The body of an 11 kW servo motor holds the stator between two end shields and sheds its heat. Datum: front face, z rearward, y up.

- Length 258 mm, within a 220 mm square. M12 bolt heads in front need tool room at x, y = ±83.1.
- Stator: steel, 196.25 mm outside, 170 long, from z = 44, put in from the rear. It passes on 175 N m. A groove along its top is 8.3 wide, its floor 95.7 from the axis.
- Shields: spigots 196.96 mm, 8 long, with O-rings; M10 screws at radius 114, at 30, 120, 210 and 300°; 6 mm dowels at 60° on the same radius.
- On top, under a power pedestal whose gasketed foot covers x = ±42 and z = 179 to 257: a 46 mm lead hole at z = 227; the pedestal's M5 screws at x = ±36.5, z = 189.5 and 246.5, on 10 mm earthing washers; an M6 earth screw at x = 20, z = 193.
- Body about 100 °C at full load.
- 2,000 a year.

Everything but the bores and holes runs the full length, so this is a 6063-T6 extrusion, sawn and bored. The corners are recessed 40 × 40 for the M12 heads. R10 at their roots leaves 5 mm of wall round the stator, and the thick sides take the M10 threads, whose core holes are extruded too. Six grooves each on the left and right, 5 mm deep, add cooling surface.

The stator seat is 196 mm, 0.25 under the stator. An 80 °C rise opens it by 196 × 11.5e-6 × 80 = 0.18 mm, so it still grips at full load. The stator stops on a shoulder at z = 44. Seat and both 197 mm spigot bores can be honed through in one holding, which keeps the shields in line; a relief at mid-length is where the boring bars meet.

An 8 mm hole at z = 190 takes a pin that runs in the stator's groove. Shallow bare seats under the washers and earth lug keep paint out of the earth path.

The part in build123d (millimetres):

```python
"""Housing. z = 0 is its front face; names in _AT, and STACK_END, count from the motor's mounting face, FLANGE_T in front of that."""

from math import cos, radians, sin, tan
from build123d import *

FRAME = 220
FLAT_W, RECESS_R, EDGE_R = 140, 10, 2  # the flat between two corner recesses, a recess's root, the long edges
SHIELD_SCREW_R, SHIELD_SCREW_ANGLE = 114, 30  # four M10 at each end, set like a pinwheel
DOWEL_D = 6
DOWEL_ANGLE = 60
DOWEL_SUNK = 9
SPIGOT_BORE = 197
TAP_DRILL = {2.5: 2.05, 3: 2.5, 4: 3.3, 5: 4.2, 6: 5, 10: 8.5, 16: 14}
PITCH = {2.5: 0.45, 3: 0.5, 4: 0.7, 5: 0.8, 6: 1, 10: 1.5, 16: 2}
FLANGE_T = 20
HOUSING_L = 258
GROOVE_HEIGHTS, GROOVE_W = (17.5, 29, 40.5), 7
GROOVE_DEPTH = 5
EXTRUDED_BORE, SHOULDER_BORE, STATOR_D = 194, 194.6, 196
FRONT_COUNTERBORE, SEAT_RELIEF_W = 10, 5
MID_RELIEF = (124, 134)  # the boring bars meet here from both ends, before the seat is honed through
SHIELD_THREAD = 24
LEAD_HOLE_D, LEAD_HOLE_AT = 46, 247
EARTH_X, EARTH_AT, EARTH_SCREW, EARTH_THREAD = 20, 213, 6, 10.2
BARE_D, BARE_DEPTH, EARTH_PAD_L, EARTH_PAD_W = 11, 0.2, 8, 12  # spot faces for the foot washers and a pad for the earth lug, all kept free of paint
LOCK_PIN_D, LOCK_PIN_L, LOCK_PIN_AT = 8, 14, 210  # runs in the yoke's groove and clocks the stator as it is shrunk in
FOOT_SCREW_X, FOOT_SCREW_Y, FOOT_THREAD = (-21.5, 35.5), 36.5, 10
POWER_AT = 245
STACK_AT = 64
STACK_L = 170
STACK_END = STACK_AT + STACK_L


def polar(r, angle):
    return r * cos(radians(angle)), r * sin(radians(angle))


def circle_of(r, count, first):
    return [polar(r, first + k * 360 / count) for k in range(count)]


SHIELD_SCREWS = circle_of(SHIELD_SCREW_R, 4, SHIELD_SCREW_ANGLE)
DOWEL = polar(SHIELD_SCREW_R, DOWEL_ANGLE)
FOOT_SCREWS = [(x, side * FOOT_SCREW_Y) for x in FOOT_SCREW_X for side in (1, -1)]
ON_BASE = (Align.CENTER, Align.CENTER, Align.MIN)
UNDER_TOP = (Align.CENTER, Align.CENTER, Align.MAX)


def half_section(points):
    """A section to revolve about z, from (diameter, z) or (diameter, z, corner radius)."""
    with BuildSketch(Plane.XZ) as section:
        with BuildLine():
            Polyline([(p[0] / 2, p[1]) for p in points], close=True)
        make_face()
        for d, z, radius in (p for p in points if len(p) == 3):
            fillet(section.vertices().sort_by_distance((d / 2, z, 0))[0], radius)
    return section.sketch


def thread_depths(size, length):
    """How deep the tap and the drill's full diameter go for a blind thread."""
    return length, length + 2 * PITCH[size]


def tapped_hole(size, length):
    """A blind tapped hole that runs from z = 0 toward -z, with its drill point."""
    core, drilled = TAP_DRILL[size], thread_depths(size, length)[1]
    with BuildPart() as hole:
        revolve(half_section([(0, 0), (size, 0), (size, -length), (core, -length), (core, -drilled), (0, -drilled - core / 2 / tan(radians(70)))]), Axis.Z)
    return hole.part


def body_outline(grow=0):
    """The square with recessed corners that housing and rear shield share."""
    with BuildSketch() as outline:
        RectangleRounded(FRAME + 2 * grow, FLAT_W + 2 * grow, EDGE_R)
        RectangleRounded(FLAT_W + 2 * grow, FRAME + 2 * grow, EDGE_R)
        fillet(outline.vertices().sort_by_distance((0, 0, 0))[:4], RECESS_R)
    return outline.sketch


def housing_section():
    with BuildSketch() as section:
        add(body_outline())
        with Locations([(side * FRAME / 2, up * y) for side in (1, -1) for up in (1, -1) for y in GROOVE_HEIGHTS]):
            RectangleRounded(2 * GROOVE_DEPTH, GROOVE_W, 1, mode=Mode.SUBTRACT)
        Circle(EXTRUDED_BORE / 2, mode=Mode.SUBTRACT)
        with Locations(SHIELD_SCREWS):
            Circle(TAP_DRILL[10] / 2, mode=Mode.SUBTRACT)
    return section.sketch


SEAT_FROM, SEAT_TO = STACK_AT - FLANGE_T, STACK_END - FLANGE_T
FOOT_TAPS, EARTH_TAP = [(-y, POWER_AT - x - FLANGE_T) for x, y in FOOT_SCREWS], (EARTH_X, EARTH_AT - FLANGE_T)
HOUSING_MOUTH = [(SPIGOT_BORE + 1.2, 0), (SPIGOT_BORE, 1.5)]
HOUSING_FRONT = [*HOUSING_MOUTH, (SPIGOT_BORE, FRONT_COUNTERBORE), (SHOULDER_BORE, FRONT_COUNTERBORE), (SHOULDER_BORE, SEAT_FROM + 1)]


def on_top(x, z):
    return Location((x, FRAME / 2, z), (-90, 0, 0))


with BuildPart() as housing:
    extrude(housing_section(), HOUSING_L)
    # Spigot seats at both ends; the stator goes in from the rear and stops on a shoulder
    revolve(half_section([(0, 0), *HOUSING_FRONT, (0, SEAT_FROM + 1)]), Axis.Z, mode=Mode.SUBTRACT)
    seat = [(STATOR_D, SEAT_FROM), (STATOR_D, SEAT_TO), (SPIGOT_BORE, SEAT_TO + 2), *[(d, HOUSING_L - z) for d, z in HOUSING_MOUTH[::-1]]]
    revolve(half_section([(0, SEAT_FROM), *seat, (0, HOUSING_L)]), Axis.Z, mode=Mode.SUBTRACT)
    for start, end in ((SEAT_FROM, SEAT_FROM + SEAT_RELIEF_W), MID_RELIEF):
        with Locations((0, 0, start)):
            Cylinder(SPIGOT_BORE / 2, end - start, align=ON_BASE, mode=Mode.SUBTRACT)
    # Threads and a dowel hole for each shield
    for z, align in ((0, ON_BASE), (HOUSING_L, UNDER_TOP)):
        with Locations([(*p, z) for p in SHIELD_SCREWS]):
            Cylinder(10 / 2, SHIELD_THREAD, align=align, mode=Mode.SUBTRACT)
        with Locations((*DOWEL, z)):
            Cylinder(DOWEL_D / 2, DOWEL_SUNK, align=align, mode=Mode.SUBTRACT)
    # Lead hole, the lock pin's hole, and the threads for pedestal and earth lug on their bare seats
    with Locations(on_top(0, LEAD_HOLE_AT - FLANGE_T)):
        Cylinder(LEAD_HOLE_D / 2, 20, align=UNDER_TOP, mode=Mode.SUBTRACT)
    with Locations(on_top(0, LOCK_PIN_AT - FLANGE_T)):
        Cylinder(LOCK_PIN_D / 2, LOCK_PIN_L, align=UNDER_TOP, mode=Mode.SUBTRACT)
    with Locations([on_top(*p) for p in FOOT_TAPS]):
        Cylinder(BARE_D / 2, BARE_DEPTH, align=UNDER_TOP, mode=Mode.SUBTRACT)
        add(tapped_hole(5, FOOT_THREAD), mode=Mode.SUBTRACT)
    with BuildSketch(on_top(*EARTH_TAP)):
        with Locations((-EARTH_PAD_L / 2, 0)):
            SlotCenterToCenter(EARTH_PAD_L, EARTH_PAD_W)
    extrude(amount=-BARE_DEPTH, mode=Mode.SUBTRACT)
    with Locations(on_top(*EARTH_TAP)):
        add(tapped_hole(EARTH_SCREW, EARTH_THREAD), mode=Mode.SUBTRACT)

result = housing.part
```
